- This member closes the front of a cart's upper shelf and joins it to the tops of two rear posts. At the left end it is also the handle.
- Datum: floor, at the centre of the cart's plan.
- Posts end, seen from the front, at 517 left, 90 back, 1,003.5 up, and at 400 right, 90 back, 890 up. Both are 25 mm tube with 22 mm bore; a 40 mm spigot is centred in each joint.
- Shelf sides, 25 mm, arrive from behind at 400 left and right, 190.5 forward, 777 up. Guard rods arrive there at 812 up.
- Shelf supports and a 9 mm partition rod (at the middle) stand on the front member. The deck passes 780 up there.
- Lower boxes pass in below: keep clear up to 652.
- Load: 300 N down, or a level push of 250 N towards the cart, on the middle of the 381 mm grip; 200 N on the shelf.
- Cleanroom, wet wiping; no liquid may get inside.
- Yearly need: 300.

Separate rails, risers and handle bars would put welds at every corner, right where hands and wipes pass. One tube with five bends leaves only the two butt joints at the posts.

- Material is 304 tube, 25 x 1.5 mm, flush with the post ends. Even if the front end of the grip takes the whole lean, its riser stands 223 mm from the load in plan (190 along the grip, 117 across), so that is 300 x 223 / 614 = 109 MPa. The whole push passes 374 mm from the rail's corner (190 behind, 322 above) and gives 250 x 374 / 614 = 152 MPa there, even without help from the shelf sides. Both stay below 304's yield of about 205 MPa.
- The front rail's axis is 681 mm up. Its underside, at 668.5 mm, clears the lower boxes' zone by 16 mm.
- Risers at both ends stand on the shelf sides' line, so those tubes meet a straight upright. The left riser leans out 43 degrees from a corner at 878 mm to reach the grip.
- All bends have a 45 mm radius for one mandrel tool. The shortest straight between bends is about 109 mm, enough to clamp.
- A 3 mm hole on top of the rail, at its middle, vents the tube during welding. The partition's 9 mm foot then covers and seals it.

CAD program (FreeCAD, mm):

```python
"""Upper frame."""

from math import radians, sin, tan

import FreeCAD as App
import Part
from FreeCAD import Vector

HEIGHT, DEPTH, SPAN = 1016, 406, 800  # SPAN lies between the legs' axes
TUBE, TUBE_BEND = 25, 45
WALL = 1.5
X, Y = SPAN / 2, (DEPTH - TUBE) / 2  # the legs' axes
SEAM_Y = 90  # blended butt welds between the posts and the upper frame, in the grip and the end hoop
END_TOP = 890
KNEE, LEAN = 878, 43  # where the handle leans out, and by what angle
VENT = 3  # lets the hot air out of a closed tube, until the piece that is welded over it seals it
SHELF_STEP = 465
FRONT_Z = 216
R = TUBE / 2
GRIP_Z, RAIL_Z = HEIGHT - R, FRONT_Z + SHELF_STEP
GRIP_X = -X - (GRIP_Z - KNEE) * tan(radians(LEAN))
SEAMS = [Vector(GRIP_X, SEAM_Y, GRIP_Z), Vector(X, SEAM_Y, END_TOP)]
FRAME_PATH = [
    SEAMS[0],
    Vector(GRIP_X, -Y, GRIP_Z),
    Vector(-X, -Y, KNEE),
    Vector(-X, -Y, RAIL_Z),
    Vector(X, -Y, RAIL_Z),
    Vector(X, -Y, END_TOP),
    SEAMS[1],
]
FRAME_VENT = Vector(0, -Y, RAIL_Z + R)


def bent(path, d, radius, wall=0):
    """Rod or tube bent along a centre line."""
    edges = []
    start = path[0]
    for before, corner, after in zip(path, path[1:], path[2:]):
        a = (before - corner).normalize()
        b = (after - corner).normalize()
        half = a.getAngle(b) / 2
        bend_start = corner + a * (radius / tan(half))
        bend_middle = corner + (a + b).normalize() * (radius / sin(half) - radius)
        bend_end = corner + b * (radius / tan(half))
        edges.append(Part.LineSegment(start, bend_start).toShape())
        edges.append(Part.Arc(bend_start, bend_middle, bend_end).toShape())
        start = bend_end
    edges.append(Part.LineSegment(start, path[-1]).toShape())
    spine = Part.Wire(edges)

    def sweep(r):
        profile = Part.Wire(Part.makeCircle(r, path[0], path[1] - path[0]))
        return spine.makePipeShell([profile], True, False)

    part = sweep(d / 2)
    if wall:
        part = part.cut(sweep(d / 2 - wall))
    return part


frame = bent(FRAME_PATH, TUBE, TUBE_BEND, WALL)
frame = frame.cut(Part.makeCylinder(VENT / 2, 2 * WALL, FRAME_VENT, Vector(0, 0, -1)))

result = frame
Part.show(result)
```
